In a pool robot, one shaft takes the drive from a dry housing out to both tracks. Positions are in mm from its middle, and hold for both ends unless noted.

- Driven at one end only, by a gear from 55 to 68.5. It has a 10.05 bore with a flat 4.025 from the axis, goes on from the shaft's end, and is held along the shaft by a set screw on the flat.
- Ball bearings 8 × 22 × 7 from 85 to 92.
- Lip seals 8 × 24 × 7 from 93 to 100, which need a track of 8 h11 and must not pass a sharp edge.
- Pinions from 106 to 118, bored to run on 7. They turn loosely, and are driven by 3 mm cross pins at 104.2.
- Retaining washers DIN 6799, size 6, outside the pinions.
- Torque 1.5 N m. If one track jams, its pinion also pushes sideways with 133 N at 112.
- 110 rpm, both ways. Pool water and sand outside the seals.
- 60,000 a year.

The ends run in salt water, so the shaft is 316 stainless, turned from 10 mm bar, with the seats of bearings and seals ground. Left plain, the seals' tracks would be too soft: with sand outside, the lips need at least 45 HRC, or some 450 HV, and 316 bar stays below 30 HRC. So the whole shaft gets low-temperature carburising after grinding, some 0.02 mm deep, which hardens the skin of 316 to about 1000 HV and leaves it stainless. It comes last, as grinding afterwards would take the skin off, and it adds only about a micron to the ground diameters.

It steps down outward, and each step does a job. The 10 mm body ends at 85 as a shoulder for the bearing. The bearing's seat is 8.008 mm, for a light press. The seal's track is 7.95 mm, still within h11, so no bearing is pressed over it. A cone then leads down to 7 mm for the pinion, and the lip slides up it without meeting an edge.

A flat 1 mm deep, from 55 to 85, drives the gear. It lies level with the 8 mm seat, so the gear slides on over it.

The weakest section is the 7 mm nose at the cross pin's hole: 133 N × 7.8 mm is about 1 N m, or some 110 N/mm² in bending. The torque adds some 35 N/mm² in shear, which makes about 130 together. Against a yield point of about 200 for 316, that is acceptable for a jam. Grooves of 6 mm at 118.1 take the retaining washers. Overall length is 240 mm.

CAD program (FreeCAD, mm):

```python
"""Cross shaft. It lies along z, with its middle at z = 0 and the gear toward +z; names that end in _X give places along it."""

import FreeCAD as App
import Part
from FreeCAD import Vector

BLOCK_GEAR_X = (55, 62.5, 68.5)
SHAFT_BODY, SHAFT_D, SHAFT_TRACK, SHAFT_NOSE, SHAFT_END = 10, 8, 7.95, 7, 120  # the tracks lie within the 8 h11 of DIN 3760; low-temperature carburising after grinding hardens them
JOURNAL = SHAFT_D + 0.008  # m5
PINION_X, DOG_X, DOG_PIN = (106, 118), 104.2, (3, 12)  # the pinions turn freely on the shaft, and cross pins drive them
CLIP = (6, 12, 0.7)  # DIN 6799: groove, outside, thickness
CLIP_X = PINION_X[1] + 0.1
BODY_FLAT = (SHAFT_BODY - SHAFT_D) / 2  # the shaft gear slides on over a journal
CHASSIS_X = 101
BEARING_W = 7
BEARING_X = 85
UP = Vector(0, 0, 1)
RIGHT = Vector(1, 0, 0)


def corners(a, b):
    """The rectangle over the spans a and b."""
    return [(a[0], b[0]), (a[1], b[0]), (a[1], b[1]), (a[0], b[1])]


def block(x, y, z):
    return Part.makeBox(x[1] - x[0], y[1] - y[0], z[1] - z[0], Vector(x[0], y[0], z[0]))


def turned(points):
    """An outline (radius, length) revolved about the z axis."""
    wire = Part.makePolygon([Vector(r, 0, z) for r, z in points + points[:1]])
    return Part.Face(wire).revolve(Vector(0, 0, 0), UP, 360)


def pin(at, d, length, axis=UP):
    return Part.makeCylinder(d / 2, length, at, axis)


def shaft_profile():
    """Radius and z of one end of the cross shaft, outward from the bearing's shoulder."""
    seat, track = BEARING_X + BEARING_W + 0.2, CHASSIS_X - 0.5
    return [(JOURNAL / 2, BEARING_X), (JOURNAL / 2, seat), (SHAFT_TRACK / 2, seat + 0.5), (SHAFT_TRACK / 2, track), (SHAFT_NOSE / 2, track + 1.5), (SHAFT_NOSE / 2, SHAFT_END - 0.5), (SHAFT_NOSE / 2 - 0.5, SHAFT_END)]


half = [(SHAFT_BODY / 2, BEARING_X - 0.3), (SHAFT_BODY / 2 - 0.3, BEARING_X), *shaft_profile(), (0, SHAFT_END)]
part = turned(half + [(r, -z) for r, z in reversed(half)])
part = part.cut(block((SHAFT_BODY / 2 - BODY_FLAT, 10), (-10, 10), (BLOCK_GEAR_X[0], BEARING_X)))
for way in (1, -1):
    part = part.cut(turned(corners((CLIP[0] / 2, SHAFT_D), (way * CLIP_X, way * (CLIP_X + CLIP[2] + 0.05)))))
    part = part.cut(pin(Vector(-SHAFT_D, 0, way * DOG_X), DOG_PIN[0] - 0.02, 2 * SHAFT_D, RIGHT))

result = part
Part.show(result)
```
